We need a lid for an open steel box of 208 V electrics. It keeps fingers and dropped objects off live parts, lets warm air from the transformers out, and must be earthed.

Datum: the box's underside, its centre line and the outside of its front wall. The side walls' outsides lie at ±235, 55 high. Front wall and rear panel are 147 high and reach to ±231.5; the rear panel's face is at 275, and its top lip begins at 263, or at 267 beyond +112. M4 nuts sit in each side wall at 80 and 243 from the front, 46 up. The tallest part inside, a bolt, reaches 138.

A moulded cover goes over everything. Its ribs pass at 147, and its walls leave ±241. Its roof has vents beyond ±159 and is closed between them. 2,000 a year.

The lid has to shut the box yet breathe, so the place of its openings matters most. I put 24 slots of 6 x 70 within 80 mm of the centre line. The cover's roof is closed there, so nothing that drops through its vents falls straight in.

It's one sheet of 1.21 mm aluminium, laser cut and bent down at both sides. No dies are needed at 2,000 a year. Aluminium can stay unpainted, so the four M4 screws also earth it.

The top lies 1 mm under the ribs and about 7 mm above the tallest bolt. The sides overlap the box's walls by 17 mm, where the screws go in. They run 5 mm past the front wall's face, because that wall stops 3.5 mm short of each side and would leave an open corner. The top itself ends half a millimetre from the front wall and the rear lip, so it drops in from above. Beyond +112, where that lip is shorter, the gap is 4.5 mm: too narrow for a finger, and 28 mm behind the last of the cover's vents.

The model, in CadQuery:

```python
"""Chassis lid. The front wall's outside lies at x = -15, the centre line at y = 0 and the box's underside at z = 515."""

import cadquery as cq

RELIEF = 3.5  # from the top down to the sides' ends, which run past it
PANEL_X = 260
CHASSIS_FRONT_X = -15
CHASSIS_Y = 235
CHASSIS_LIP, LID_T, LID_Z, LID_SCREW_X, LID_SCREW_Z = 12, 1.21, (553, 661), (65, 228), 561
LID_SLOT, LID_SLOT_PITCH, LID_SLOT_COUNT = (6, 70), (14, 90), (12, 2)
CLEAR = {3: 3.4, 4: 4.8, 5: 5.5, 6: 7, 8: 9}


(low, top), half, front, back = LID_Z, CHASSIS_Y + LID_T, CHASSIS_FRONT_X + 2, PANEL_X - CHASSIS_LIP - 0.5


def bent_block(half_width, height, radius):
    """A block as long as the lid's top, with its two upper long edges rounded."""
    return (
        cq.Workplane("XY", origin=(front, 0, low))
        .box(back - front, 2 * half_width, height, centered=(False, True, False))
        .edges("|X and >Z")
        .fillet(radius)
    )


# Bends have an inside radius of one thickness
lid = bent_block(half, top - low, 2 * LID_T).cut(bent_block(CHASSIS_Y, top - low - LID_T, LID_T))

for y in (-half, CHASSIS_Y):
    flange = (
        cq.Workplane("XY", origin=(CHASSIS_FRONT_X - 5, y, low))
        .box(PANEL_X - 2 - (CHASSIS_FRONT_X - 5), LID_T, top - RELIEF - low, centered=False)
        .edges("|Y")
        .fillet(3)
    )
    lid = lid.union(flange)

slots = (
    cq.Workplane("XY", origin=((front + back) / 2, 0, top))
    .rarray(*LID_SLOT_PITCH, *LID_SLOT_COUNT)
    .slot2D(*LID_SLOT[::-1], angle=90)
    .extrude(-LID_T)
)
screw_holes = (
    cq.Workplane("XZ")
    .pushPoints([(x, LID_SCREW_Z) for x in LID_SCREW_X])
    .circle(CLEAR[4] / 2)
    .extrude(half + 0.5, both=True)
)

result = lid.cut(slots).cut(screw_holes)
```
